A toy robot carries small things in an open tray on its back. The datum is midway between the tray's two screw axes, at the height of the flat deck it stands on.

Needed:
- A floor of at least 28 x 28 mm for a 10 g load.
- Fixing from below by two 2 mm tapping screws, 11.5 mm left and right. Each comes up through a cup of 4.5 mm bore, whose floor lies 3.4 mm under the deck and is 1.3 mm thick; the screw reaches 4.7 mm above it.
- Support on the deck, which is 31 mm wide and ends 11.3 mm behind the datum at its corners.
- Clearance to the head, which sweeps everything higher than 14 mm within 34 mm of an upright axis 23 mm ahead.
- Clearance to the domed body in front: its back is 5 mm ahead at deck height and 6.7 mm ahead 6.5 mm higher, and falls away further above that.
- A child may push down on the rear rim with 70 N.

We need 200,000 a year, in the toy's dark grey.

The push on the rear rim decides the underside. The rim ends 35.6 mm behind the screws, so the tray wants to lever itself off the deck. I put a frame under the floor that reaches 11 mm behind the screws, almost to the deck's edge. The moment is then 70 x 24.6 N·mm, and each screw holds 78 N, about 4 MPa round its full thread in ABS.

The screws bite in two bosses that drop into the cups. Their 1.6 mm pilots run 0.5 mm into the 1.6 mm floor, so the screw tips don't bottom.

The walls are 1.2 mm and lean outward, which lets the moulding leave its tool straight and lets the front wall follow the dome. At 6.5 mm above the deck the gap is 0.32 mm, and 0.22 mm remains when the bosses take up their play of 0.1 mm a side in the cups. With foot and mouth 0.3 mm further forward the gap would be only 0.02 mm, and that play could close it. The front rim stays at 10.9 mm, under the turning head. Behind the head's sweep it steps up to 14.5 mm to hold the load in.

CAD program (build123d, mm):

```python
"""Tray. +y points to the rear and +z up; the brief's datum lies at (0, 23, 30.5)."""

from build123d import *

DRAFT = 1
RIB = 1.2
INSIDE_R = 0.6
PLAY = 0.1  # a side, between mouldings that sit in each other
PILOT = 1.6
BOSS = 4.4
DECK_Z = 30.5
TRAY_Z, TRAY_RIM, TRAY_TOP, TRAY_WALL, TRAY_FLOOR = 31.8, 41.4, 45, 1.2, 1.6
TRAY_FOOT, TRAY_MOUTH = (19.2, 18.2, 53.6, 2.4), (24.1, 14.2, 58.6, 3.2)  # half width, front (0.3 clear of the dome), back, corner
TRAY_TAPER = 1.8  # narrower a side at the back
TRAY_STEP = (42.4, 46)
TRAY_SCREWS, TRAY_SEAT = [(s * 11.5, 23) for s in (1, -1)], 27.1
TRAY_FRAME = (13.4, 15.2, 19.5, 34)  # the runners: inner and outer x, front, back


def up(z):
    return Plane.XY.offset(z)


def down(z):
    """Looks along -z; its x runs the other way."""
    return Plane((0, 0, z), (-1, 0, 0), (0, 0, -1))


def both_sides(points):
    return [*points, *((-u, v) for u, v in reversed(points) if u)]


def bar(u0, u1, v0, v1, pair=False, mode=Mode.ADD):
    """A rectangle by its edges in the open sketch; pair: on both sides of the middle."""
    with Locations(*[(s * (u0 + u1) / 2, (v0 + v1) / 2) for s in ((1, -1) if pair else (1,))]):
        Rectangle(abs(u1 - u0), abs(v1 - v0), mode=mode)


def discs(spots, d, mode=Mode.ADD):
    with Locations(*spots):
        Circle(d / 2, mode=mode)


def outline(points, grow=0):
    with BuildSketch() as sketch:
        Polygon(*points, align=None)
        if grow:
            offset(amount=grow, kind=Kind.INTERSECTION)
    return sketch.sketch


def tray_body(depth=0):
    """The tray as a solid, or the room that lies depth inside its walls."""
    with BuildPart() as body:
        for z in (TRAY_Z + depth * TRAY_FLOOR / TRAY_WALL, TRAY_TOP + bool(depth)):
            t = (z - TRAY_Z) / (TRAY_TOP - TRAY_Z)
            half, front, back, corner = (a + (b - a) * t for a, b in zip(TRAY_FOOT, TRAY_MOUTH))
            rear = half - TRAY_TAPER
            with BuildSketch(up(z)):
                add(outline(both_sides([(half - corner, front), (half, front + corner * 0.8), (rear, back - corner), (rear - corner, back)]), -depth * 1.05))
        loft(ruled=True)
    return body.part


def over_tray():
    """All that lies over the tray's stepped rim."""
    with BuildPart() as over:
        with BuildSketch(Plane.YZ):
            Polygon((0, TRAY_RIM), (TRAY_STEP[0], TRAY_RIM), (TRAY_STEP[1], TRAY_TOP), (80, TRAY_TOP), (80, 65), (0, 65), align=None)
        extrude(amount=45, both=True)
    return over.part


with BuildPart() as tray:
    add(tray_body())
    add(tray_body(TRAY_WALL), mode=Mode.SUBTRACT)
    fillet(tray.edges().filter_by_position(Axis.Z, TRAY_Z + TRAY_FLOOR - 0.01, TRAY_Z + TRAY_FLOOR + 0.01), INSIDE_R)
    add(over_tray(), mode=Mode.SUBTRACT)
    with BuildSketch(down(TRAY_Z)):  # a frame that stands on the deck, near its edge, and two bosses toward its front
        inner, outer, front, back = TRAY_FRAME
        bar(inner, outer, front, back, pair=True)
        bar(-inner, inner, back - RIB, back)
    extrude(amount=TRAY_Z - DECK_Z, taper=3)
    with BuildSketch(up(TRAY_SEAT)):
        discs(TRAY_SCREWS, BOSS - PLAY)
    extrude(amount=TRAY_Z - TRAY_SEAT, taper=-DRAFT)
    with BuildSketch(up(TRAY_SEAT)):
        discs(TRAY_SCREWS, PILOT)
    extrude(amount=TRAY_Z - TRAY_SEAT + 0.5, mode=Mode.SUBTRACT)

result = tray.part
```
